- Carries the equipment inside a spherical drone.
- Datum: the ball's polar axis, at the level of the shell's ledges, z = 0; x forward, z up.
- Four ledges have 1.6 mm pilot holes at 64 mm radius, on the diagonals. The tray enters from above, past lugs at 70.8 mm radius.
- Circuit board: underside at z = 5 mm, M3 holes on a 30.5 mm square, screwed from below. A 26 mm long socket hangs from it at x = −26.5 mm, down to z = −1 mm.
- Battery sled: 43.8 x 1.5 mm, underside at z = −3 mm, slides in from +y to y = −40 mm. It carries 0.9 N, more in landings.
- Camera: 19 mm wide, M2 side screws at x = 56, z = −9 mm.
- Video transmitter: 20 mm hole square, centred at y = −47 mm. Its upright aerial has a 2.6 mm stem, at x = 21, y = −57 mm.
- Receiver: 14 x 20 mm, at x = −56 mm, with two aerials at right angles.
- 50 a year.

Everything hangs on four screws, so the tray is a 2 mm plate with four arms, 6 mm wide, that run straight to them. Ribs 1.5 mm thick and 4 mm high, measured from the underside, follow the arms from the board's feet, so the load goes to the ledges and not through the thin shelves.

Under the plate two rails form grooves 2.1 mm high, 0.3 mm clear above and below the sled. They end at y = −40 mm, which stops it. The board's M3 heads are sunk into round feet, so they stay clear of the sled that slides beneath.

The plate is cut open under the board and round the hanging socket, so that its plug can be reached from below. Two cheeks reach down to the camera's side screws and let it be tilted. Rails, cheeks and aerial holders on both faces would need a complicated mould. Powder printing makes them in one piece, and 50 a year do not repay a tool.

The part in build123d (millimetres):

```python
"""Tray."""

import math
from build123d import *

WALL = 1.5
LEAN = 45  # angle of the diagonals; its sine gives the radius of the board's feet
WINDOW_Z = -6
HATCH_W = 44.4
HATCH_PLAY = 0.3
PILOT, CLEAR = 1.6, 2.4  # for 2 mm tapping screws, and clear of these and of M2
BOSS_D = 5
TRAY_Z, TRAY_T, TRAY_W = 3, 2, 42
ARM_W = 6
RIB_H = 4
TRAY_SCREW_R = 64
SLED_T, SLED_DROP, SLED_NOSE = 1.5, 3, -40  # the battery hangs under a sled, which runs in two rails under the tray
RAIL_T, RAIL_IN, RAIL_END = 1.2, 19.5, 56
STACK = 30.5  # flight stack pattern, M3
BOARD_Z = 8
STACK_HEAD_Z = 5.6
CAMERA_W = 19
CAMERA_X = 56
CAMERA_CHEEK = 2
VTX_HOLES = 20
VTX_Y = -47
VTX_BOSS_H = 5.5
RX_X, RX_L, RX_W = -56, 14, 20
AERIAL_HOLE = 2.9
HOLDER_H = 6
RX_AERIAL, VIDEO_AERIAL = (-60, -14.5), (21, -57)
SLOPE = math.sin(math.radians(LEAN))
UP = (Align.CENTER, Align.CENTER, Align.MIN)
DOWN = (Align.CENTER, Align.CENTER, Align.MAX)
DIAGONALS = [Rot(0, 0, 45 + 90 * k) for k in range(4)]
STACK_HOLES = [(x, y) for x in (-STACK / 2, STACK / 2) for y in (-STACK / 2, STACK / 2)]
VTX_SPOTS = [(x, y) for x in (-VTX_HOLES / 2, VTX_HOLES / 2) for y in (-VTX_HOLES / 2, VTX_HOLES / 2)]

cheek_y, lens_z = CAMERA_W / 2 + CAMERA_CHEEK / 2, WINDOW_Z - TRAY_Z
groove_x, groove_top, groove_low = HATCH_W / 2, SLED_T - SLED_DROP + HATCH_PLAY, -SLED_DROP - HATCH_PLAY
rail_x, rail_low = groove_x + RAIL_T, groove_low - RAIL_T
with BuildPart() as rail:
    with BuildSketch(Plane.XZ.offset(-RAIL_END)):
        Polygon((RAIL_IN, rail_low), (rail_x, rail_low), (rail_x, 0), (RAIL_IN, 0), align=None)
    extrude(amount=RAIL_END - SLED_NOSE + TRAY_T)
    with BuildSketch(Plane.XZ.offset(-RAIL_END)):  # the groove's end stops the sled
        Polygon((0, groove_low), (groove_x, groove_low), (groove_x, groove_top), (0, groove_top), align=None)
    extrude(amount=RAIL_END - SLED_NOSE, mode=Mode.SUBTRACT)
with BuildPart() as tray:
    with BuildSketch():
        RectangleRounded(2 * rail_x, TRAY_W, 1)
        with Locations([d * Pos(TRAY_SCREW_R * 0.7, 0) for d in DIAGONALS]):
            SlotCenterToCenter(TRAY_SCREW_R * 0.6, ARM_W)
        with Locations((rail_x - 1, -cheek_y - 1), (rail_x - 1, cheek_y + 1)):  # camera rails
            Rectangle(CAMERA_X + 5 - rail_x, CAMERA_CHEEK + 2, align=(Align.MIN, Align.CENTER))
        with Locations((RX_X + RX_L, 0)):  # receiver shelf, open under the board's hanging socket
            RectangleRounded(3 * RX_L + 2, 2 * RX_W - 4, 3)
        with Locations((-rail_x, 0)):
            RectangleRounded(RX_W + 4, STACK - 1, 1, align=(Align.MAX, Align.CENTER), mode=Mode.SUBTRACT)
        with Locations((0, VTX_Y)):  # video transmitter's shelf
            RectangleRounded(VTX_HOLES + BOSS_D + 1, VTX_HOLES + BOSS_D + 1, BOSS_D / 2)
            RectangleRounded(VTX_HOLES - BOSS_D - 0.5, VTX_HOLES - BOSS_D - 0.5, 1, mode=Mode.SUBTRACT)
        with Locations((0, SLED_NOSE)):
            Rectangle(2 * rail_x, TRAY_T + 1, align=(Align.CENTER, Align.MAX))
        with Locations(VIDEO_AERIAL):
            Rectangle(VIDEO_AERIAL[0] - VTX_HOLES / 2, BOSS_D - 1, align=(Align.MAX, Align.CENTER))
        RectangleRounded(STACK - 9, STACK + 2, 2, mode=Mode.SUBTRACT)
        RectangleRounded(STACK + 4, STACK - 9, 2, mode=Mode.SUBTRACT)
        with Locations([d * Pos(TRAY_SCREW_R, 0) for d in DIAGONALS]):
            Circle(CLEAR / 2, mode=Mode.SUBTRACT)
    extrude(amount=TRAY_T)
    add(rail.part)
    add(mirror(rail.part, about=Plane.YZ, mode=Mode.PRIVATE))
    with Locations([d * Pos(STACK * SLOPE, 0) for d in DIAGONALS]):  # ribs from the stack's feet along the arms
        Box(TRAY_SCREW_R - STACK * SLOPE - BOSS_D, WALL, RIB_H, align=(Align.MIN, Align.CENTER, Align.MIN))
    with Locations(*STACK_HOLES):  # the stack's screws go in from below
        Cylinder(4.2, BOARD_Z - TRAY_Z, align=UP)
        Cylinder(3.1, STACK_HEAD_Z - TRAY_Z, align=UP, mode=Mode.SUBTRACT)
        Cylinder(3.3 / 2, BOARD_Z, align=UP, mode=Mode.SUBTRACT)
    with Locations([Pos(x, VTX_Y + y) for x, y in VTX_SPOTS]):
        Cylinder(BOSS_D / 2, VTX_BOSS_H, align=UP)
        Cylinder(PILOT / 2, VTX_BOSS_H, align=UP, mode=Mode.SUBTRACT)
    for y in (-cheek_y, cheek_y):
        with BuildSketch(Plane.XZ.offset(y)):
            with Locations((CAMERA_X, lens_z / 2)):
                Rectangle(8, -lens_z)
            with Locations((CAMERA_X, lens_z)):
                Circle(4)
                Circle(CLEAR / 2, mode=Mode.SUBTRACT)
        extrude(amount=CAMERA_CHEEK / 2, both=True)
    with Locations(RX_AERIAL, VIDEO_AERIAL):  # holders of the upright aerials
        Cylinder(BOSS_D / 2, HOLDER_H, align=UP)
        Cylinder(AERIAL_HOLE / 2, HOLDER_H, align=UP, mode=Mode.SUBTRACT)
    with Locations((RX_X, 0, 0)):  # holder of the level aerial
        Box(BOSS_D + 1, BOSS_D, HOLDER_H, align=DOWN)
        with Locations((0, 0, -HOLDER_H / 2)):
            Cylinder(AERIAL_HOLE / 2, BOSS_D, rotation=(90, 0, 0), mode=Mode.SUBTRACT)

result = tray.part
```
